- Holds a pump's nameplate beside its round cover, where it can be read from the side.
- Datum: the axis of one existing 5/16 in cover screw, and the rear face of the cover's rim. Under that screw's head the cover is recessed by 1.6 mm, and a flat washer fills the recess flush with the rim. "Forward" is away from the head.
- The screw here is 1 1/8 in long, and the others 1 in: the extra 1/8 in is for sheet between head and washer.
- Nameplate: 65 mm long (forward) x 56 mm high, corners 4 mm, glued on. Its back lies 52.4 mm outward from the screw's axis and parallel to it. Its centre is 31.5 mm forward of the rear face, and 1.6 mm sideways toward the pump's axis.
- Keep clear of the cover's rim, radius 118 mm. The pump's axis lies 68.6 mm inward and 68.6 mm sideways from the screw.
- Load: a hand's push of 50 N at the plate's forward edge.
- Damp plant room; 3,000 a year.

One screw's seat and one flat plate, at right angles to each other, call for an angle. I cut it from 3 mm S355 by laser and bend it once, with a 3 mm inside radius; this needs no tool of its own.

The ear lies under the screw with a 9 mm hole, and narrows toward it. The face stands forward past the rim, and clears it by about 8 mm. It is 44 mm high, so the 56 mm nameplate hides it by 6 mm above and below, and its forward corners have the plate's 4 mm radius.

The push of 50 N on a 65 mm lever gives 3.3 N m. The weakest section is the ear beside the screw head, about 32 mm wide, where this makes some 69 MPa, far below the steel's 355. Paint keeps the rust off.

The part in build123d (millimetres):

```python
"""Nameplate bracket. An angle of sheet: its ear lies on z = 0 under one cover screw, and its face stands on x = 0.
Z points forward, X outward and Y toward the pump's axis. The screw's axis is at EAR_SCREW, and y = 0 is the nameplate's middle."""

import math
from build123d import *

CASING_CIRCLE = 194
COVER_HOLE = 9
PLATE_LENGTH = 65
PLATE_CORNER = 4
BRACKET_SHEET, BRACKET_HEIGHT, BRACKET_ANGLE, BRACKET_REACH, BRACKET_SHIFT = 3, 44, 157.5, 118, 67
BRACKET_LENGTH, BRACKET_SCREW_ANGLE = PLATE_LENGTH - 1, 112.5


def polar(radius, angle):
    return radius * math.cos(math.radians(angle)), radius * math.sin(math.radians(angle))


def outline(corners, plane=Plane.XZ):
    """A face through corners (u, v) or (u, v, radius). On the default plane they are (x, z)."""
    with BuildSketch() as sketch:
        with BuildLine():
            Polyline(*[corner[:2] for corner in corners], close=True)
        make_face()
        for u, v, radius in [corner for corner in corners if len(corner) == 3]:
            fillet(sketch.vertices().sort_by_distance((u, v, 0))[0], radius)
    face = sketch.face()
    return plane * (face if face.normal_at().Z > 0 else -face)


EAR_SCREW = Vector(polar(CASING_CIRCLE / 2, BRACKET_SCREW_ANGLE - BRACKET_ANGLE)) + Vector(-BRACKET_REACH, BRACKET_SHIFT)
EAR = [(-25, BRACKET_HEIGHT / 2, 6), (EAR_SCREW.X - 11, EAR_SCREW.Y + 9, 8), (EAR_SCREW.X - 11, EAR_SCREW.Y - 11, 8), (-25, -BRACKET_HEIGHT / 2, 6)]

tip, t, half = min(EAR)[0], BRACKET_SHEET, BRACKET_HEIGHT / 2
with BuildPart() as bracket:
    section = outline([(tip, 0), (0, 0, t), (0, BRACKET_LENGTH), (t, BRACKET_LENGTH), (t, -t, 2 * t), (tip, -t)])
    extrude(section, half, both=True)
    extrude(outline([(t + 1, half), *EAR, (t + 1, -half)], Plane.XY.offset(-t)), PLATE_LENGTH + t, mode=Mode.INTERSECT)
    fillet(bracket.edges().filter_by(Axis.X).group_by(Axis.Z)[-1], PLATE_CORNER)
    with Locations(EAR_SCREW):
        Hole(COVER_HOLE / 2)

result = bracket.part
```
